The jaw head of a flask clamp needs a sliding arm to carry it. Take the head's rear face as datum: the head has a 5 mm socket, 4.5 mm deep, to be joined for good; with the arm pushed home, a fixed barrel with an 8.1 mm bore begins 3 mm behind the face and its floor lies at 39.5 mm. In use the head is drawn out by 17 to 25 mm, and at least 10 mm must stay in the barrel. An M4 screw in the barrel's side, 8 mm behind the datum when home, has to lock the arm and keep the jaws from turning, and the arm should not slip out when that screw is merely eased. The load is 5 N, 62 mm ahead of the face, over a steaming bath; 300 a year.

Length comes first. At 39.5 mm the arm just reaches the barrel's floor when home, and with 25 mm drawn out 11.5 mm remain inside.

I turn it from stainless 304 at 8 mm diameter, for 0.1 mm of play in the bore. A 4.9 mm spigot, 4 mm long, enters the head's socket with 0.05 mm all round, a good gap for silver brazing. The load's moment at the face is 5 × 62 = 310 Nmm, which gives 27 MPa in the spigot.

A flat is milled along one side, 3.2 mm from the axis, from 4 to 38 mm behind the face. The locking screw bears on it at every draw and keeps the jaws upright. The flat stops 1.5 mm short of the tail. That leaves a step 0.8 mm high, which catches the screw if it is only eased, so the clamp can't drop into the bath.

CAD program (OpenSCAD, mm):

```openscad
// Stem. Slides in the boss. The lock screw on its flat keeps the jaws upright; the spigot is brazed into the fork jaw

$fn = 96;

STEM_D = 8;
STEM_FLAT = 3.2;
STEM_BACK = 10.5;
PIVOT_X = 58.5;
HEAD_BACK = 8.5;
SLOT_BACK = 4;
STEM_NECK = [6, 3];
STEM_L = PIVOT_X - HEAD_BACK - STEM_BACK;
FLAT_FROM = 1.5 - STEM_L;
FLAT_TO = -STEM_NECK[1] - 1;

flat = true;

// A body of revolution about z, from [diameter, z] corners.
module turned(points) {
    rotate_extrude()
        polygon(concat(
            [[0, points[0][1]]],
            [for (p = points) [p[0] / 2, p[1]]],
            [[0, points[len(points) - 1][1]]]
        ));
}

// Corners of a round with both edges broken.
function barrel(d, low, high, edge = 0.5) =
    [[d - 2 * edge, low], [d, low + edge], [d, high - edge], [d - 2 * edge, high]];

module slot(length, d) {
    hull()
        for (y = [-1, 1] * (length - d) / 2)
            translate([0, y]) circle(d = d);
}

module stem() {
    neck = STEM_NECK[0];
    length = STEM_NECK[1];
    difference() {
        turned(concat(
            barrel(STEM_D, -STEM_L, -length),
            [[neck, -length], [neck, 0], [4.9, 0], [4.9, HEAD_BACK - SLOT_BACK - 0.5]]
        ));
        if (flat)
            translate([0, -STEM_FLAT, (FLAT_FROM + FLAT_TO) / 2])
                rotate([90, 0, 0])
                    linear_extrude(STEM_D)
                        slot(FLAT_TO - FLAT_FROM, STEM_D);
    }
}

stem();
```
